- Four M3 screws hold a plastic housing to metal spacer nuts. This part must carry each screw's force past the plastic, so that the joint doesn't creep loose at 45 °C beside a warm motor.
- Along the screw, from the plastic wall's rear face: wall from 0 to 3 mm, nut face at 5.5 mm.
- Hole in the wall: 5.45 mm.
- Screw: M3 with a 7 mm washer that bears at 0, tightened to 0.8 Nm.
- Nut: 5.5 mm across flats.
- Nearest housing wall: 4 mm from the screw's axis.
- It must stay in the wall before the screw is fitted.
- 8,000 a year.

At 0.8 Nm an M3 screw pulls about 0.8 / (0.2 × 0.003) = 1,300 N. Plastic under that load would creep, so a metal tube runs the full 5.5 mm from washer to nut.

Its shank is 5.5 mm across and as long as the wall is thick, 3 mm. In the 5.45 mm hole it holds by its press fit. In front a 7 mm collar stops it at the wall and stays clear of the housing. The wall then lies between collar and washer, located but not squeezed.

The bore is 3.4 mm, free for the screw. At the small end, inside its 0.1 mm edge breaks, 11.9 mm² is left, so the stress is about 110 MPa.

Free-cutting brass C360 carries that and turns quickly from bar, which counts at 8,000 a year. Tumbling takes off the burrs.

CAD program (build123d, mm):

```python
"""Compression sleeve. It takes a housing screw's force to the spacer nut; the bulkhead lies unloaded between its collar and the screw's washer."""

from build123d import *

STEP = 31.5
BULKHEAD = 3
BREAK = 0.3
GEARS_AT = 65
ADAPTER_T, ADAPTER_PILOT_L = 4, 2
SPACER_L = 25
SLEEVE_D = 5.5
SLEEVE_COLLAR_D = 7
SLEEVE_EDGE = 0.1
M3_PASS = 3.4
RING_AT = GEARS_AT - ADAPTER_PILOT_L
ADAPTER_AT = RING_AT - ADAPTER_T
SPACER_AT = ADAPTER_AT - SPACER_L
FLOOR = STEP - BULKHEAD
SLEEVE_L = SPACER_AT - FLOOR


def turned(profile, mode=Mode.ADD):
    """Revolves a closed profile of (diameter, z) about Z."""
    with BuildSketch(Plane.XZ) as section:
        with BuildLine():
            Polyline([(d / 2, z) for d, z in profile], close=True)
        make_face()
    revolve(section.sketch, Axis.Z, mode=mode)


def rim(d, z0, z1, edge=BREAK):
    """An outside diameter with both edges broken, as part of a profile."""
    return [(d - 2 * edge, z0), (d, z0 + edge), (d, z1 - edge), (d - 2 * edge, z1)]


def bore(d, z0, z1, edge=BREAK):
    """A bore with both mouths chamfered, running back along a profile."""
    return [(d + 2 * edge, z1), (d, z1 - edge), (d, z0 + edge), (d + 2 * edge, z0)]


SLEEVE_SHANK = rim(SLEEVE_D, 0, BULKHEAD, SLEEVE_EDGE)[:2] + [(SLEEVE_D, BULKHEAD)]
SLEEVE_COLLAR = rim(SLEEVE_COLLAR_D, BULKHEAD, SLEEVE_L, SLEEVE_EDGE)

with BuildPart() as limiter:
    turned(SLEEVE_SHANK + SLEEVE_COLLAR + bore(M3_PASS, 0, SLEEVE_L, SLEEVE_EDGE))

result = limiter.part
```
